- The wearing ring of a cone lock that holds a forearm's roll. It must grip dry, release without sticking and be replaceable. 20 a year.
- It is bonded on an aluminium carrier: seat 28.14 mm across and 6.5 mm long, with a shoulder at the back.
- It presses into a stainless cup with a half angle of 22°. Level with the seat's front end, the cup is 30.6 mm across; it widens towards the shoulder.
- Pushed home with 420 N, it must give way at about 6.4 N m.
- When the lock is free, springs still press with about 90 N, and the cup turns under that drag.
- A 2.5 mm hexagon key must pass along the axis at two opposite places, 17.2 mm from the centre, to screws behind.

Dry grip against stainless steel calls for a friction material that can be machined; phenolic laminate gives about 0.35. The cup's slope is tan 22° = 0.40, just above that, so the cone lets go when the force does.

The ring is turned with a 28.2 mm bore, which leaves 0.06 mm on the seat for the adhesive. It uses the seat's full 6.5 mm. The wall grows from 1.2 mm in front to 3.6 mm at the back, where the last 0.5 mm is straight.

The cup covers all but the last 0.5 mm of the taper. At the mean diameter of 32.8 mm there it slips at 0.35 × 420 × 0.0164 / sin 22° = 6.4 N m. The touching face is about 590 mm², so the locked cone's 1120 N is only 1.9 MPa; dragging under 90 N, it is about 0.4 MPa. Two 3.2 mm notches in the thick part let the key through.

The part in OpenSCAD (millimetres):

```openscad
// Cone lining. The carrier's shoulder is at z = 15.7, and the seat's front end at z = 22.2.

$fn = 192;
eps = 0.01;

ACROSS = [0, 180];

FLANK = 22;  // half angle of the cone: just too steep to stick
SLOPE = tan(FLANK);
LINING_L = 6.5;

// screw_r: the diaphragm's screws; seat_d and cone_d: the lining's bore and small end; front: of the cone
screw_r = 17.2;
seat_d = 28.2;
cone_d = 30.6;
front = 22.2;
lining_back = front - LINING_L;

KEY_WAY_D = 3.2;
BORE_CHAMFER = 0.3;
RIM_H = 0.5;

function cone_at(z) = cone_d + 2 * (front - z) * SLOPE;

module lining() {
    rim_z = lining_back + RIM_H;
    rotate_extrude()
        polygon([
            [seat_d / 2 + BORE_CHAMFER, lining_back],
            [cone_at(rim_z) / 2, lining_back],
            [cone_at(rim_z) / 2, rim_z],
            [cone_d / 2, front],
            [seat_d / 2, front],
            [seat_d / 2, lining_back + BORE_CHAMFER]
        ]);
}

// a hexagon key reaches the diaphragm's screws through them
module lining_key_ways() {
    for (a = ACROSS)
        rotate([0, 0, a])
            translate([screw_r, 0, lining_back - eps])
                cylinder(d = KEY_WAY_D, h = LINING_L + 2 * eps);
}

difference() {
    lining();
    lining_key_ways();
}
```
